The rechargeable cell of a toy quadcopter lies in a bay that opens downward. Design what closes it; 200,000 are needed a year. Datum: x right and y forward from the centre, z up from the ground under the landing feet; mm.

- Bay rim: z 14.5, wall 0.7. Outer corners on the right half, mirrored to the left: (4.8, 30.4), (8.2, 25.2), (9.9, 15), (9.9, -16.3), (5.8, -26.2), all rounded to 3.
- Bosses with 1.1 pilots at (0, 26.3) and (0, -21.9), lower faces at z 13.6.
- Cell: 17 x 32, centred at y -1, underside z 10.2, 6.3 g. A 10 x 10 pad under its centre needs a backing at z 8.8.
- Cell leads loop down to z 8.9 in the nose.
- The cell warms in use and needs air.
- Only a tool may open the bay, and a 1 m drop must not.
- Keep above z 5, to land on uneven floors.

Safety asks for a tool and the cell asks for air, so this is a vented pan with two screws. Polypropylene gives in a drop instead of cracking, and injection moulding makes the pan, wells and ribs in one shot.

The skin is 0.7 mm thick, like the bay's wall that it continues. Its underside lies at z 8.1, which puts the floor at 8.8 for the pad and clears the leads. The lower edge is rounded to 2.2 mm.

A well at each end reaches up to the bay's boss. The screw's head seats on a 0.7 mm floor at z 12.9, well inside the belly, where it cannot scratch a table. Six ribs stand 1.2 mm above the rim, just inside the bay's wall with 0.15 mm of play, so the cover finds its place before the screws go in.

Eight slots, 9 x 1.5 mm, let air through. The middle stays plain to back the pad.

CAD program (build123d, mm):

```python
"""Belly cover."""

import functools
import math
from build123d import *

WALL = 0.95
SKIN = 0.7
DRAFT, RIB_DRAFT = 1.0, 0.6
SLACK = 0.15  # round locating faces, more than the mouldings scatter
SCREW_HEAD_D = 2.7
CLEAR_D = 1.7
WELL_D = 5.1
DECK_Z = 17.2
BAY_X = 9.9
BAY_CORNERS = [(4.8, 30.4), (8.2, 25.2), (BAY_X, 15), (BAY_X, -16.3), (5.8, -26.2)]
BAY_Z, BELLY_Z, BELLY_R = 14.5, 8.1, 2.2
COVER_SCREWS, COVER_BOSS_Z = [(0, 26.3), (0, -21.9)], 13.6  # the cell is reached only with a screwdriver
LOCATOR_YS, LOCATOR_W = (23.5, -22), 1.1
VENT_YS, VENT_SIZE = (-16.5, -13.5, -10.5, -7.5, 7, 10, 13, 16), (9, 1.5)
UP = (Align.CENTER, Align.CENTER, Align.MIN)


def level(z):
    return Plane.XY.offset(z)


def lean(height, angle=DRAFT):
    """How far a drafted face moves over that height."""
    return height * math.tan(math.radians(angle))


def both_sides(half):
    """The corners of a symmetric outline, from those of its right half."""
    return [*half, *[(-x, y) for x, y in reversed(half) if x]]


def turned(profile, radius=0, angle=360):
    """A solid of revolution about Z from (radius, z) corners."""
    with BuildPart() as solid:
        with BuildSketch(Plane.XZ) as section:
            Polygon(*profile, align=None)
            if radius:
                fillet(section.vertices(), radius)
        revolve(axis=Axis.Z, revolution_arc=angle)
    return solid.part


def wedge(width, height, length):
    """A drafted blade from z = 0 up (or down, if height is negative), which runs along X."""
    narrow = width / 2 - lean(abs(height))
    with BuildPart() as blade:
        with BuildSketch(Plane.YZ):
            Polygon((-width / 2, 0), (width / 2, 0), (narrow, height), (-narrow, height), align=None)
        extrude(amount=length / 2, both=True)
    return blade.part


def screw_well(height, floor):
    """The hollow of a well that stands on z = 0: room for a screw's head up to a floor of that thickness, and its clearance hole."""
    head_r, seat = SCREW_HEAD_D / 2 + 0.3, height - floor
    return turned([(0, 0), (head_r + lean(seat), 0), (head_r, seat), (CLEAR_D / 2, seat), (CLEAR_D / 2, height), (0, height)])


@functools.cache
def bay_plan():
    with BuildSketch() as plan:
        Polygon(*both_sides(BAY_CORNERS)[::-1], align=None)
        fillet(plan.vertices(), 3)
    return plan.sketch


def prism(plan, z, height, inset=0.0, taper=0.0):
    """An outline, set in by inset, drawn from z up (or down) with its draft."""
    with BuildPart() as solid:
        with BuildSketch(level(z)):
            add(plan)
            if inset:
                offset(amount=-inset, kind=Kind.INTERSECTION)
        extrude(amount=abs(height), taper=taper)
        if (solid.part.center().Z - z) * height < 0:
            mirror(about=level(z), mode=Mode.REPLACE)
    return solid.part


def belly_pan(skin=0.0):
    """All that lies inside the cover, or inside a skin that deep in it."""
    with BuildPart() as pan:
        add(prism(bay_plan(), BAY_Z, BELLY_Z + skin - BAY_Z, lean(DECK_Z - BAY_Z, RIB_DRAFT) + skin, DRAFT))
        fillet(pan.edges().group_by(Axis.Z)[0], BELLY_R - skin)
    return pan.part


@functools.cache
def make_belly_cover():
    inset, rib_h = lean(DECK_Z - BAY_Z, RIB_DRAFT), BAY_Z + 1.2 - BELLY_Z
    well_h = COVER_BOSS_Z - BELLY_Z
    with BuildPart() as cover:
        add(belly_pan())
        add(belly_pan(SKIN), mode=Mode.SUBTRACT)
        # six ribs stand up inside the bay's wall and locate it
        with BuildPart():
            add(belly_pan(SKIN / 2))
            add(prism(bay_plan(), BAY_Z, BELLY_Z + rib_h - BAY_Z, inset + SKIN + SLACK, 8))
            add(prism(bay_plan(), BELLY_Z + rib_h, -rib_h, WALL + SKIN + 0.2, DRAFT), mode=Mode.SUBTRACT)
            with BuildPart(mode=Mode.INTERSECT):
                with Locations(*[(0, y, BELLY_Z) for y in LOCATOR_YS], Location((0, 0, BELLY_Z), 90)):
                    add(wedge(LOCATOR_W, rib_h, 8 * BAY_X))
        # a screw well at each end reaches up to the frame's boss
        with Locations(*[(x, y, BELLY_Z + SKIN / 2) for x, y in COVER_SCREWS]):
            Cone(WELL_D / 2, WELL_D / 2 - lean(well_h), well_h - SKIN / 2, align=UP)
        with Locations(*[(x, y, BELLY_Z) for x, y in COVER_SCREWS]):
            add(screw_well(well_h, SKIN), mode=Mode.SUBTRACT)
        with BuildSketch(level(BELLY_Z)):
            with Locations(*[(0, y) for y in VENT_YS]):
                SlotOverall(*VENT_SIZE)
        extrude(amount=SKIN, mode=Mode.SUBTRACT)
    return cover.part


result = make_belly_cover()
```
